- Holds a hip drive's flat mounting plate on a sliding arm, and houses the lock that fixes the setting.
- Datum: the lock's axis where it meets the plate; x runs forward along the arm.
- Arm: 30 mm high, 5 mm thick, sheet up to 5.3 mm. It lies on the plate and slides 30 mm.
- At the shortest setting the arm is straight only ahead of x = -8 mm. At the longest, its full-height part ends at x = 9 mm.
- Two bearing strips, 47 × 5.3 × 1 mm, each on a shim of 0.2 mm nominal, guide the arm's edges with 0.05 mm of total play.
- Lock pin: 10 mm body, 6.5 mm long, resting on the arm and lifting 4 mm against a spring.
- Load: 22 N m in the plate's plane, reversing at each step.
- Room: 47.6 mm wide and 8.3 mm high at x = -9 mm; 19 mm high over the lock.
- 600 a year, two per product.

This is a bridge over the arm, milled from 6061-T6. The strips do the guiding, so the metal channel is 30.6 mm wide and stays clear of the arm. It is 5.35 mm deep, for the thickest sheet. Closed pockets 47.2 mm long hold strips and shims without glue. Round reliefs of 2 mm in their corners let a cutter leave room for square strip ends.

A tail runs back to x = -36 mm. At the longest setting it lets 43 mm of arm bear, where a body ending at x = -15 mm would give at most 24. The worst case is the shortest setting, with 21 mm bearing: 6 × 22,000 / (5 × 21²) = 60 MPa at the strip ends.

Two 3 mm dowels, 39 mm apart, pass the moment to the plate with 22,000 / 39 = 564 N each. Four M3 screws clamp the bridge down.

A 14 mm boss rises to 17 mm. Its 10.12 mm bore is blind at 15.5 mm, which ends the pin's 4 mm lift.

CAD program (CadQuery, mm):

```python
"""Slide keeper."""

import cadquery as cq

ARM_H = 30
ARM_T = 5
ARM_PLAY = 0.35
EDGE_PLAY = 0.05
LOCK_BODY = 10
LOCK_BODY_L = 6.5
LOCK_TRAVEL = 4
LOCK_BOSS = 14
STOP_PIN_D = 3
KEEPER_L, KEEPER_H, KEEPER_T, KEEPER_TOP = 30, 47, 8, 17
KEEPER_TAIL, KEEPER_TAIL_H = 21, 38  # the tail runs on behind the body, so that 43 mm of arm bear at the longest setting
STRIP_L = 47
STRIP_T = 1
STRIP_SHIM_T = 0.2
LIP_CLEAR, STRIP_END_PLAY, STRIP_RELIEF = 0.3, 0.1, 2  # the lips that end a strip's pocket stand clear of the arm
KEEPER_SCREWS = [(x, y) for x in (-8, 8) for y in (-19.5, 19.5)]
KEEPER_DOWELS = [(0, -19.5), (0, 19.5)]

STRIP_Y = (ARM_H + EDGE_PLAY + STRIP_T) / 2
KEEPER_CHANNEL, POCKET_Y, POCKET_L = ARM_H + 2 * LIP_CLEAR, STRIP_Y + STRIP_T / 2 + STRIP_SHIM_T, STRIP_L + 2 * STRIP_END_PLAY
POCKET_ENDS = [(way * (POCKET_L - STRIP_RELIEF) - KEEPER_TAIL) / 2 for way in (-1, 1)]  # centres of the corner reliefs


def holes(spots, d, z1):
    return cq.Workplane("XY").pushPoints(spots).circle(d / 2).extrude(z1)


def keeper_plate():
    corners = [(KEEPER_L / 2, KEEPER_H / 2), (-KEEPER_L / 2, KEEPER_H / 2), (-KEEPER_L / 2 - KEEPER_TAIL, KEEPER_TAIL_H / 2)]
    return (
        cq.Workplane("XY")
        .polyline(corners + [(x, -y) for x, y in reversed(corners)])
        .close()
        .extrude(KEEPER_T)
        .edges("|Z").edges("<<X[1]").fillet(10)
        .edges("|Z").edges(">X").fillet(3)
        .edges("|Z").edges("<X").fillet(1)
    )


boss = cq.Workplane("XY", origin=(0, 0, KEEPER_T)).circle(LOCK_BOSS / 2).extrude(KEEPER_TOP - KEEPER_T)
channel = cq.Workplane("XY").center(-KEEPER_TAIL / 2, 0).rect(2 * KEEPER_L + KEEPER_TAIL, KEEPER_CHANNEL).extrude(ARM_T + ARM_PLAY)
pocket = cq.Workplane("XY").center(-KEEPER_TAIL / 2, 0).rect(POCKET_L, 2 * POCKET_Y).extrude(ARM_T + ARM_PLAY)

result = (
    keeper_plate()
    .union(boss)
    .cut(channel)
    .cut(pocket)
    .cut(holes([(x, way * POCKET_Y) for x in POCKET_ENDS for way in (1, -1)], STRIP_RELIEF, ARM_T + ARM_PLAY))
    .cut(holes([(0, 0)], LOCK_BODY + 0.12, ARM_T + LOCK_BODY_L + LOCK_TRAVEL))
    .edges(cq.selectors.BoxSelector((-1, -1, ARM_T), (1, 1, ARM_T + 1)))
    .chamfer(0.3)
    .cut(holes(KEEPER_SCREWS, 3, KEEPER_T))
    .cut(holes(KEEPER_DOWELS, STOP_PIN_D + 0.02, KEEPER_T))
)
```
